The last piece of the robot: customers bolt their tools to it.

Its front must follow ISO 9409-1-80-6-M8: 100 mm across, six M8 on an 80 mm circle, a 50 mm H7 bore 6 mm deep and an 8 mm pin hole on the same circle. Its back goes on the twist reducer's output, a disc 88 mm across with six M6 threads on a 64 mm circle. The front face lies 14 mm ahead of the disc's face. The reducer's fixed case stands 4 mm behind that face.

Tools weigh up to 50 kg, with their centre 150 mm ahead. The twist drive peaks at 280 N m, both ways. Tools get changed, so threads see repeated use, and spatter lands here. One per arm, 300 a year.

With only 14 mm between the reducer and the tool, the two screw patterns must share one thin disc. I make it of C45, since steel threads stand repeated tool changes, and turn both centring bores.

The disc is 17 mm thick. A recess 88 mm across and 3 mm deep centres it on the reducer's output and leaves 1 mm to the fixed case.

The six M6 screws enter from the front, their heads sunk 7 mm so that the tool lies flat; 7 mm of steel remains under them. I turn their pattern 15° from the M8 threads, which leaves 2.8 mm between counterbore and thread. The M8 threads run through, 14 mm long.

Friction holds the twist: 6 × 15.7 kN × 0.15 × 0.032 m = 450 N m with class 12.9 screws, above the 280 N m peak. A small drilled mark on the rim shows the zero position.

The model, in build123d:

```python
"""Tool flange. z = 0 is its rear rim, 3 mm behind the face of the reducer's output, and z points to the tool."""

import math
from typing import NamedTuple
from build123d import *

ORIGIN = Location()
FLIP = Rot(180, 0, 0)
PITCH = {3: 0.5, 4: 0.7, 5: 0.8, 6: 1, 8: 1.25, 10: 1.5, 12: 1.75, 16: 2, 20: 2.5}
TAP_DRILL = {3: 2.5, 4: 3.3, 5: 4.2, 6: 5, 8: 6.8, 10: 8.5, 12: 10.2, 16: 14, 20: 17.5}
DRILL_POINT = 118
EDGE = 0.5  # chamfer on turned edges


def facing(origin, z, x):
    return Location(Plane(origin, x_dir=x, z_dir=z))


def polar(radius, angle):
    return radius * math.cos(math.radians(angle)), radius * math.sin(math.radians(angle))


def radial(frame, angle, z=0):
    """Its z points away from the z of frame, and its x along it."""
    return frame * facing((0, 0, z), (*polar(1, angle), 0), (0, 0, 1))


def circle(pcd, count, start=0.0):
    return [polar(pcd / 2, start + 360 * k / count) for k in range(count)]


def steps(*lengths, start=0):
    """(diameter, z) points of a stepped profile from (diameter, z where it ends) pairs."""
    ends = [start, *(z for _, z in lengths)]
    return [(d, z) for (d, _), pair in zip(lengths, zip(ends, ends[1:])) for z in pair]


class Holes(NamedTuple):
    """Like holes along the z of frame. Their mouths lie at z and face +z (way 1) or -z (way -1)."""

    frame: Location
    z: float
    way: int
    spots: list
    d: float
    depth: float
    kind: str = "plain"  # or tapped, reamed
    through: bool = False
    sink: tuple = (0, 0)  # counterbore: diameter, depth
    deeper: float = 0  # the tap drill runs on so much further

    def places(self, lift=0.0):
        return [self.frame * Pos(x, y, self.z + self.way * lift) * (ORIGIN if self.way > 0 else FLIP) for x, y in self.spots]

    def seats(self, lift=0.0):
        """Where the screws' heads bear."""
        return self.places(lift - self.sink[1])

    @property
    def drilled(self):
        """Depth of the drill's full diameter."""
        return self.depth + (0 if self.through else {"tapped": 3 * PITCH.get(self.d, 0) + self.deeper, "reamed": 0.5, "plain": 0}[self.kind])

    @property
    def drill(self):
        return {"tapped": TAP_DRILL.get(self.d), "reamed": self.d - 0.2, "plain": self.d}[self.kind]


def zero_mark(frame, z):
    """A shallow drilled mark, which stands in line with its mate on the wrist in the zero position."""
    return Holes(frame, z, 1, [(0, 0)], 4, 2.5)


class Turned(NamedTuple):
    """A lathe piece: outside and inside as (diameter, z) points from z = 0 up."""

    outside: list
    inside: list = ()

    @property
    def length(self):
        return self.outside[-1][1]

    def section(self, edge=EDGE):
        """Its half section, with every square outer corner chamfered."""
        rim = [*self.outside, *(self.inside[::-1] or [(0, self.length), (0, 0)])]
        points = []
        for before, (d, z), after in zip(rim[-1:] + rim, rim, rim[1:] + rim[:1]):
            a, b = Vector((before[0] - d) / 2, before[1] - z), Vector((after[0] - d) / 2, after[1] - z)
            if d and abs(a.dot(b)) < 1e-6 and a.cross(b).Z < 0:
                size = min(edge, 0.4 * a.length, 0.4 * b.length)
                points += [(d + 2 * size * v.X, z + size * v.Y) for v in (a.normalized(), b.normalized())]
            else:
                points.append((d, z))
        return points


def outline(points):
    """A sketch through (x, y) or (x, y, corner radius) points."""
    with BuildSketch() as sketch:
        with BuildLine():
            Polyline(*[p[:2] for p in points], close=True)
        make_face()
        for x, y, radius in (p for p in points if len(p) > 2):
            fillet(sketch.vertices().sort_by_distance((x, y, 0))[0], radius)
    face = sketch.sketch.face()
    return Sketch([face if face.normal_at().Z > 0 else -face])


def turn(points, at=ORIGIN, mode=Mode.ADD):
    """Revolves (diameter, z) or (diameter, z, corner radius) points about the z of at."""
    half = at * Location(Plane.XZ) * outline([(p[0] / 2, *p[1:]) for p in points])
    return revolve(half, Axis(at.position, at.z_axis.direction), mode=mode)


def solid_of(points):
    with BuildPart() as tool:
        turn(points)
    return tool.part


def drill(*patterns):
    for holes in patterns:
        points = [(0, 0.2), (holes.d, 0.2)]
        if holes.sink[0]:
            points = [(0, 3), (holes.sink[0], 3), (holes.sink[0], -holes.sink[1]), (holes.d, -holes.sink[1])]
        if holes.through:
            points += [(holes.d, -holes.depth - 0.2), (0, -holes.depth - 0.2)]
        else:
            tip = holes.drilled + holes.drill / 2 / math.tan(math.radians(DRILL_POINT / 2))
            points += [*dict.fromkeys([(holes.d, -holes.depth), (holes.drill, -holes.depth), (holes.drill, -holes.drilled)]), (0, -tip)]
        tool = solid_of(points)
        add([place * tool for place in holes.places()], mode=Mode.SUBTRACT)


WRIST = 200


class Wave(NamedTuple):
    """A strain-wave unit with its own output bearing. The case bears at z = 0, and the output faces +z."""

    name: str
    ratio: int
    d: float
    length: float
    pilot: float
    neck: float
    cup: float
    output: float
    face: float
    case_spots: list
    case_bolt: int
    out_spots: list
    out_bolt: int
    kg: float


OUTPUT_RECESS = 3
BEND_WAVE = Wave("flat strain wave reducer size 40, 80:1, shaft input, with crossed-roller bearing", 80, 126, 44, 70, 40, 98, 88, 48, circle(114, 12, 15), 5, circle(70, 8, 22.5), 8, 3.7)
TWIST_WAVE = BEND_WAVE._replace(name="flat strain wave reducer size 40, 50:1, shaft input, with crossed-roller bearing", ratio=50, case_spots=circle(114, 8, 22.5), out_spots=circle(64, 6, 15), out_bolt=6)
TWIST_WAVE_AT = 138
TOOL_D, TOOL_BORE, TOOL_SPOTS, TOOL_DOWEL = 100, (50, 6), circle(80, 6, 30), [(40, 0)]
TOOL_T = WRIST - TWIST_WAVE_AT - TWIST_WAVE.face + OUTPUT_RECESS
TOOL_FLANGE = Turned(steps((TOOL_D, TOOL_T)), steps((TWIST_WAVE.output, OUTPUT_RECESS), (20, TOOL_T - TOOL_BORE[1]), (TOOL_BORE[0], TOOL_T)))
TOOL_BOLTS = Holes(ORIGIN, TOOL_T, 1, TWIST_WAVE.out_spots, 6.6, TOOL_T - OUTPUT_RECESS, through=True, sink=(11, 7))
TOOL_TAPS = Holes(ORIGIN, TOOL_T, 1, TOOL_SPOTS, 8, TOOL_T, "tapped", True)
TOOL_PIN = Holes(ORIGIN, TOOL_T, 1, TOOL_DOWEL, 8, 8, "reamed")
TOOL_MARK = zero_mark(radial(ORIGIN, 180, TOOL_T / 2), TOOL_D / 2)

with BuildPart() as flange:
    turn(TOOL_FLANGE.section())
    drill(TOOL_BOLTS, TOOL_TAPS, TOOL_PIN, TOOL_MARK)

result = flange.part
```
